While a meter is changed, a turning blade bridges the supply and load jaws of each phase at 200 A, then releases the meter. Positions are from the turning axis.

- A nylon hub is moulded round the blade. The earthed steel shaft in it is 12 mm thick, and at least 2 mm of solid nylon must separate the two.
- Each jaw has a flat tab that starts 23 mm from the axis. The two tabs lie in one plane, on opposite sides of the axis. The blade swings edgewise onto both.
- A sprung tail, centred 36 mm from the axis, rests on each tab. The blade must slip between them and push the tail at least 2.5 mm away, against up to 168 N.
- It must lie on both tabs before it releases the meter.
- In some phases the tabs are on the blade's left, in others on its right.
- Reach: 40 mm at most.
- Current density: 3.5 A/mm² at most.
- Quantity: 60,000 a year.

The narrowest path for the current is beside the hub hole. That hole is 16.8 mm across, which leaves 2.3 mm of nylon round the shaft. With the blade 36 mm wide there and 3 mm thick, the copper is (36 - 16.8) x 3 = 58 mm², or 3.5 A/mm². The same 3 mm moves the tails far enough.

The blade is 74 mm long, so it overlaps each tab by 14 mm, and it tapers to 20 mm at the ends. It does not have to act as a spring, so it is plain ETP copper, stamped and tinned.

The edges do the timing. On the tab side a bevel 2.5 mm wide and 0.8 mm deep leads the blade on. On the other side a long cam, 8.5 mm wide and 1.9 mm deep, lifts the tails gradually and late. By layout, the blade lies on the tabs at about 34 degrees of turn and meets the tails from about 50; this is to be tested.

All four edges are ground alike, so one blade suits phases of either hand.

CAD program (build123d, mm):

```python
"""Bypass blade."""

from build123d import *

SHAFT_D = 12
BYPASS_R, BYPASS_T, BYPASS_W, BYPASS_TIP, BEVEL_START = 37, 3, 36, 20, 5
BEVELS = [(1, 2.5, 0.8), (-1, 8.5, 1.9)]  # side, width, depth: the lead-in onto the tabs, and the cam that opens the jaws


def rounded(*corners):
    """Polygon from corners (x, y) or (x, y, radius)."""
    with BuildSketch() as shape:
        with BuildLine():
            Polyline([c[:2] for c in corners], close=True)
        make_face()
        for x, y, r in (c for c in corners if len(c) == 3):
            fillet(shape.vertices().sort_by_distance((x, y, 0))[0], r)
    return shape.sketch


def mirrored(half):
    """Both halves of a run of corners that is symmetric about x = 0."""
    return [*half, *[(-x, *rest) for x, *rest in reversed(half)]]


BYPASS_EDGE = ((6, BYPASS_W / 2), (BYPASS_R, BYPASS_TIP / 2))
BYPASS_EDGES = [(*[Vector(sx * x, sy * y) for x, y in BYPASS_EDGE], -sx * sy) for sx in (1, -1) for sy in (1, -1)]  # from, to, 1 if the metal lies to the left


def bypass_blank():
    (x0, y0), (x1, y1) = BYPASS_EDGE
    with BuildPart() as blank:
        with BuildSketch():
            add(rounded(*mirrored([(x0, -y0, 10), (x1, -y1, 2.5), (x1, y1, 2.5), (x0, y0, 10)])))
            Circle(SHAFT_D / 2 + 2.4, mode=Mode.SUBTRACT)
        extrude(amount=BYPASS_T / 2, both=True)
    return blank.part


with BuildPart() as blade:
    add(bypass_blank())
    for start, end, left in BYPASS_EDGES:  # bevels on all four edges, for poles of either hand; ground instead of coined
        along = (end - start).normalized()
        with BuildSketch(Plane(start + along * BEVEL_START, x_dir=Vector(0, 0, 1).cross(along), z_dir=along)):
            for side, width, depth in BEVELS:
                face, land = side * BYPASS_T / 2, side * (BYPASS_T / 2 - depth)
                add(rounded((-left, land), (0, land), (left * width, face), (-left, face)))
        extrude(amount=BYPASS_R, mode=Mode.SUBTRACT)

result = blade.part
```
